- Links a clutch pinion to the large wheel on the rack pinion's shaft, in a lathe's apron.
- Datum: the inner face of the apron's rear wall.
- Stud: 9.96 mm, fixed in that wall, with a 13 mm head starting 13.5 mm from it.
- Pinion: 32 teeth, module 1.5, from 4.8 to 13.8 mm off the wall; 57 mm to the stud.
- Wheel: 70 teeth, module 1.5, from 4.8 to 14.8 mm; 85.5 mm to the stud.
- A 100 mm clutch wheel on the pinion's axis overlaps this gear. Its near face stands 15.8 mm off the wall and comes as close as 13.9.
- The clutch's cone, pressed on the pinion, overlaps this gear too. It is 65 mm across, and its near face stands 13.8 mm off the wall.
- Load: 580 N on the teeth at each mesh.
- Up to 90 rpm, in splash oil.
- 300 a year.

Both centre distances give 44 teeth at module 1.5, 69 mm over the tips.

Space along the stud sets the width. The clutch wheel passes over this gear and comes to 13.9 mm from the wall; the clutch's cone does too, and stands at 13.8. Teeth as wide as the large wheel's would end at 14.8 and hit both. I make them 8.5 mm, from 4.8 to 13.3, which leaves 0.5 mm to the cone, and 0.3 when the gear runs against the stud's head.

A 20 mm hub, 4.6 mm long, fills the space to the wall. It keeps the teeth in line with their mates, and lengthens the bore to 13.1 mm. End play is 0.2 mm at the wall and 0.2 at the stud's head.

The two meshes together press on the stud with about 1,160 N, or 1,160 / (10 × 13.1) = 9 MPa. At 90 rpm in oil that needs no bush, so the 10.1 mm bore runs on the stud directly. C45 is turned and hobbed; the teeth are hardened and the bore ground.

The part in CadQuery (millimetres):

```python
"""Long feed idler.

z = 0 is the teeth's rear face, 4.8 mm off the apron's rear wall, and z points away from that wall.
"""

import math
import cadquery as cq


def polar(r, angle, centre=(0, 0)):
    return centre[0] + r * math.cos(math.radians(angle)), centre[1] + r * math.sin(math.radians(angle))


def bearing_of(a, b):
    """The angle at which b lies, seen from a."""
    return math.degrees(math.atan2(b[1] - a[1], b[0] - a[0]))


def apex(a, ra, b, rb):
    """The point at ra from a and rb from b, to the left of the line from a to b."""
    d = math.dist(a, b)
    return polar(ra, bearing_of(a, b) + math.degrees(math.acos((ra * ra + d * d - rb * rb) / (2 * ra * d))), a)


def meshing(phase, count, at, other_count, other_at):
    """The angle at which a gear has a tooth, when its mate has one at phase."""
    line = bearing_of(at, other_at)
    return line + 180 + (180 + (line - phase) * count) / other_count


END_PLAY = 0.2
RACK_M = 1.5
RACK_PITCH_Z = -35.5
APRON_ROOM = (-213, -171)
PINION_T, PINION_SHIFT, WHEEL_T, LONG_TRAIN = 14, 0.3, 70, (32, 44)
FEED_GEAR_B = 10
CLUTCH_HALF = (APRON_ROOM[1] - APRON_ROOM[0]) / 2 - END_PLAY
CLUTCH_Y = APRON_ROOM[1] - CLUTCH_HALF
LONG_IDLER_B = 8.5
LONG_GEAR_Y = CLUTCH_Y + 1.5 * FEED_GEAR_B + 1
PINION_AT = (-46, RACK_PITCH_Z - RACK_M * (PINION_T / 2 + PINION_SHIFT))
CLUTCH_LEVER_AT = (47, -150)
LONG_IDLER_AT = apex(CLUTCH_LEVER_AT, RACK_M * sum(LONG_TRAIN) / 2, PINION_AT, RACK_M * (WHEEL_T + LONG_TRAIN[1]) / 2)


def toothed(module, count, phase=0):
    """An outline with 20 degree involute teeth, one of which stands at the angle phase."""
    pitch, angle = module * count / 2, math.radians(20)
    base, root, tip = pitch * math.cos(angle), pitch - 1.25 * module, pitch + module
    involute = lambda r: math.tan(math.acos(base / r)) - math.acos(base / r)
    thick = module * (math.pi / 2 - 0.05)
    half = lambda r: math.degrees(thick / pitch / 2 + involute(pitch) - involute(r))
    flank = (root + tip) / 2
    outline = cq.Workplane("XY").moveTo(*polar(root, phase - half(root)))
    for k in range(count):
        middle = phase + 360 * k / count
        outline = (
            outline
            .threePointArc(polar(flank, middle - half(flank)), polar(tip, middle - half(tip)))
            .threePointArc(polar(tip, middle), polar(tip, middle + half(tip)))
            .threePointArc(polar(flank, middle + half(flank)), polar(root, middle + half(root)))
            .lineTo(*polar(root, middle + 360 / count - half(root)))
        )
    return outline.close()


module = RACK_M
count = LONG_TRAIN[1]
width = LONG_IDLER_B
bore = 10.1
phase = meshing(0, WHEEL_T, PINION_AT, count, LONG_IDLER_AT)
hub_d, hub_start = 20, LONG_GEAR_Y - APRON_ROOM[1] + END_PLAY

hub = cq.Workplane("XY", origin=(0, 0, hub_start)).circle(hub_d / 2).extrude(-hub_start)

result = (
    toothed(module, count, phase)
    .extrude(width)
    .union(hub)
    .faces("<Z")
    .workplane(origin=(0, 0, hub_start))
    .hole(bore)
)
```
